Owners fill the water tank of a mopping robot through a hole in its lid. Design the stopper.

Datum: the centre of the hole, on top of its collar. The hole is 14 mm in diameter, narrows by 1° per side going down, and is 4 mm deep; the tank below is open. The collar is 17.6 mm across and stands 2 mm above the lid. Next to it the lid is free for 23 mm toward the robot's middle and 14 mm in the other directions. A hinged cover swings to 3 mm above the collar.

An air pump feeds the tank at up to 60 mbar, and the robot may be carried upside down. The stopper must stay in and stay tight, yet come out with wet fingers, several times a week for years. Tap water, perhaps with some floor cleaner. 100,000 a year.

60 mbar on a 14 mm hole pushes with 6 kPa × 154 mm² = 0.9 N. That is little, so a soft press-in plug will do and no thread is needed. Silicone stands water and cleaner, and keeps its spring.

The shank is 14.4 mm in diameter, about 0.2 mm per side larger than the hole, and seals along its full depth. Just under the hole's lower edge a bead swells to 15 mm and keeps the plug from creeping out. Below the bead it tapers to 13.2 mm, which guides it in.

The shank is hollow from below, with walls of about 2 mm, so it can give way when the bead passes the hole. A flange 19 mm across and 2 mm thick stops it on the collar and stays below the swinging cover.

A tab 8 mm wide runs out 18 mm from the centre, toward the free side. It is 1.5 mm thick and starts 0.5 mm above the collar and 2.5 mm above the lid, so a fingernail gets under it and bends it up for the fingertip.

The plug is pressed from a weighed charge, and the bead simply strips out of the mould.

CAD program (CadQuery, mm):

```python
"""Filler plug."""

import cadquery as cq

WALL = 2
FILLER_D = 14

r = FILLER_D / 2
plug = (
    cq.Workplane("XZ")
    .polyline([(0, WALL), (r + 2.5, WALL), (r + 2.5, 0), (r + 0.2, 0), (r + 0.15, -4), (r + 0.5, -4.3), (r - 0.4, -5.8), (r - 1.8, -5.8), (r - 1.9, 0), (0, 0)])
    .close()
    .revolve(360, (0, 0, 0), (0, 1, 0))
)
tab = cq.Workplane("XY", origin=(r + 3, 0, 0.5)).slot2D(16, 8).extrude(WALL - 0.5)  # tab to pull it by

result = plug.union(tab)
```
